One bar moves all eight pistons of a pipette, which stand at 9 mm pitch along its x axis. From its underside as datum: the piston heads are 3.6 mm across and 1.2 mm high, each with a 3.5 mm rubber ring of 1 mm cord on top, to be squeezed by a quarter; a flat clip holds them from below. A 4.5 mm pushrod presses on the centre with up to 50 N, and a fixed plate stops the bar 8.5 mm up. Bushes of 4 mm sit at (9, 6.2) and (-9, -6.2), where springs of 5.8 mm push up with 12 N each at 3 mm height. At the end of the stroke the underside strikes 2.5 mm rods at (-27, 6.2) and (27, -6.2), 8 N each. Fixed legs, 5.2 mm across, pass at (-9, 6.2) and (9, -6.2). The housing is 19 mm deep. Steam at 121 °C; 12,000 a year.

The legs leave 7.2 mm between them, so the bar is 6.2 mm wide. I mould it in PP-GF30 as a 3 mm slab with a rib on top, 3 mm wide, which brings the height to 8 mm and leaves 0.5 mm under the stop.

Bending is worst at the centre hole during ejection: rods, springs and seals on one side add up to about 400 N mm, and on a section modulus of 27 mm³ that is 15 MPa.

Pockets 1.95 mm deep take each piston head and leave 0.75 mm for its ring, so the ring holds the head down on the clip without play. Four cored holes take the clip's screws, and a fifth, in the middle, lets a screw through into the pushrod.

Two low ears reach out over the rods. Two high bosses, 6 mm across, hold the bushes in 3.96 mm holes, and their undersides at 3 mm carry the springs.

The part in FreeCAD (millimetres):

```python
"""Crossbar. Two low ears strike the ejector rods; two high ones hold the bushes and bear on the return springs"""

import math
import FreeCAD as App
import Part
from FreeCAD import Vector

DRAFT = 0.6
LEAN = math.tan(math.radians(DRAFT))
UP = Vector(0, 0, 1)
SCREW, PILOT, CLEAR = 2.2, 1.8, 2.4  # tapping screws and their holes
CHANNELS = 8
PITCH = 9
CHANNEL_X = [(k - (CHANNELS - 1) / 2) * PITCH for k in range(CHANNELS)]
POCKET_Y = 6.2
GUIDES, RODS = ([(s * k * PITCH, s * POCKET_Y) for s in (1, -1)] for k in (1, -3))
CROSSBAR_H = 8
CROSSBAR_T = 3
PISTON_HEAD = 1.2
CUSHION_ROOM = 0.75
CLIP_SCREW_X = [k * PITCH for k in (-3, -1, 1, 3)]
BUSH_D = 4


def rod(d, length, at=(0, 0, 0)):
    return Part.makeCylinder(d / 2, length, Vector(*at))


def post(d, length, at):
    """A boss or a core pin with draft, d across at its root."""
    return Part.makeCone(d / 2, d / 2 - LEAN * length, length, Vector(*at))


def slot(start, end, d, height):
    """A plate with round ends, centred on start and end."""
    tip = (end - start).normalize() * (d / 2)
    side = tip.cross(UP)
    outline = Part.Wire([
        Part.LineSegment(start + side, end + side).toShape(),
        Part.Arc(end + side, end + tip, end - side).toShape(),
        Part.LineSegment(end - side, start - side).toShape(),
        Part.Arc(start - side, start - tip, start + side).toShape(),
    ])
    return Part.Face(outline).extrude(UP * height)


def rib(start, end, width, height):
    """A rib with draft on its long sides, width across at its root."""
    side = (end - start).normalize().cross(UP)
    root = side * (width / 2)
    crest = side * (width / 2 - LEAN * height)
    top = start + UP * height
    profile = Part.makePolygon([start + root, start - root, top - crest, top + crest, start + root])
    return Part.Face(profile).extrude(end - start)


plate = slot(Vector(CHANNEL_X[0], 0, 0), Vector(CHANNEL_X[-1], 0, 0), 6.2, CROSSBAR_T)
ears = [slot(Vector(x, 0, 0), Vector(x, y, 0), 4.6, CROSSBAR_T) for x, y in RODS]
plate = plate.multiFuse(ears).removeSplitter()

rise = CROSSBAR_H - CROSSBAR_T
spine = rib(Vector(CLIP_SCREW_X[0], 0, CROSSBAR_T), Vector(CLIP_SCREW_X[-1], 0, CROSSBAR_T), 3, rise)
bosses = [post(2 * (SCREW + 0.1), rise, (x, 0, CROSSBAR_T)) for x in [0, *CLIP_SCREW_X]]
arms = [rib(Vector(x, 0, CROSSBAR_T), Vector(x, y, CROSSBAR_T), 3, rise) for x, y in GUIDES]
holders = [post(BUSH_D + 2, rise, (x, y, CROSSBAR_T)) for x, y in GUIDES]
spine = spine.multiFuse(bosses + arms + holders).removeSplitter()

bar = plate.fuse(spine).removeSplitter()

holes = [rod(3.75, PISTON_HEAD + CUSHION_ROOM, (x, 0, 0)) for x in CHANNEL_X]
holes += [post(PILOT + 0.08, CROSSBAR_H, (x, 0, 0)) for x in CLIP_SCREW_X]
holes += [rod(CLEAR, CROSSBAR_H), *[rod(BUSH_D - 0.04, CROSSBAR_H, (x, y, 0)) for x, y in GUIDES]]
bar = bar.cut(holes).removeSplitter()

result = bar
Part.show(result)
```
